Three long compression springs work one inside the other in a balancer, between a head and a piston. Left alone they would bow and rub. Design the guide between the outer two.

- Outer spring: 147 outside, 15 mm wire, so 117 inside. It works between 350 and 693 mm long, and its coils are solid at 292.
- Inner neighbour: a spring 109 outside, sliding past. It has 11 mm wire and 24 working coils, and is 995 long when free and 347 at its shortest. A sleeve of its own, 260 long, hangs inside it from the piston, with 1 mm of play all round.
- Both are greased, and move with every stroke of the arm.
- A barrel of 151 bore surrounds the outer spring.
- The guide stands on a flat steel head with a centring step of 110.6 diameter, 3 high. The outer spring pushes toward that head with up to 7.6 kN.
- The guide must never be squeezed endways, even with the spring solid.
- 60 a year.

Only 4 mm of radius lies between the two springs, so the guide is a thin tube: 115 outside and 111 inside. That leaves 1 mm to each spring and a 2 mm wall. Springs swell as they are pressed together: at its shortest the inner one's pitch has fallen from 40.5 to 13.5 and it is 0.75 larger across, which still leaves it 0.6 mm. The outer one swells away from the sleeve. Acetal slides on greased steel and won't score the wire. It is turned from tube.

A flange 133 across and 3 thick lies under the spring's end coil. The spring itself holds the sleeve down, so it needs no fastening. The load of 7.6 kN on the ring between 117 and 133 is 2.4 MPa, little for acetal. The bore drops over the head's 110.6 step and centres the sleeve.

The length is 290. With the coils solid on the flange, the spring's top is at 292 + 3 = 295, so the sleeve's end stays free. The last 3 mm taper by 0.7 inside and out, so coils don't catch on the edge as they pass.

So short a sleeve can't guide the whole spring. At full length the piston stands 693 + 3 = 696 from the head, and 406 of that lies beyond the sleeve. There the barrel lets the outer spring move 2 mm sideways and the inner one's own sleeve lets that one move 1 mm, so the 4 mm between them stays open. Only over the 146 between the ends of the two sleeves has the inner spring no guide, and that is too short for it to bow.

The model, in FreeCAD:

```python
"""Outer sleeve. Keeps its spring straight, and off the next one. Its flange stands on the head at z = 0."""

import FreeCAD as App
import Part
from FreeCAD import Vector

SLEEVES, SLEEVE_L, SLEEVE_FLANGE = [(115, 111, 133), (85, 81, 103), (61, 33, 77)], (290, 260, 240), 3  # outside, bore and flange of the greased sleeve inside each spring, which stands on that flange; their ends stay free with the springs solid


def outline(points):
    corners = [Vector(x, 0, z) for x, z in points]
    return Part.Face(Part.makePolygon(corners + corners[:1]))


def turned(profile):
    return outline(profile).revolve(Vector(0, 0, 0), Vector(0, 0, 1), 360)


def sleeve_profile(k):
    (outside, inside, rim), length = [d / 2 for d in SLEEVES[k]], SLEEVE_L[k]
    return [(inside, 0), (rim, 0), (rim, SLEEVE_FLANGE), (outside, SLEEVE_FLANGE), (outside, length - 3), (outside - 0.7, length), (inside + 0.7, length), (inside, length - 3)]


k = 0

sleeve = turned(sleeve_profile(k))

result = sleeve
Part.show(result)
```
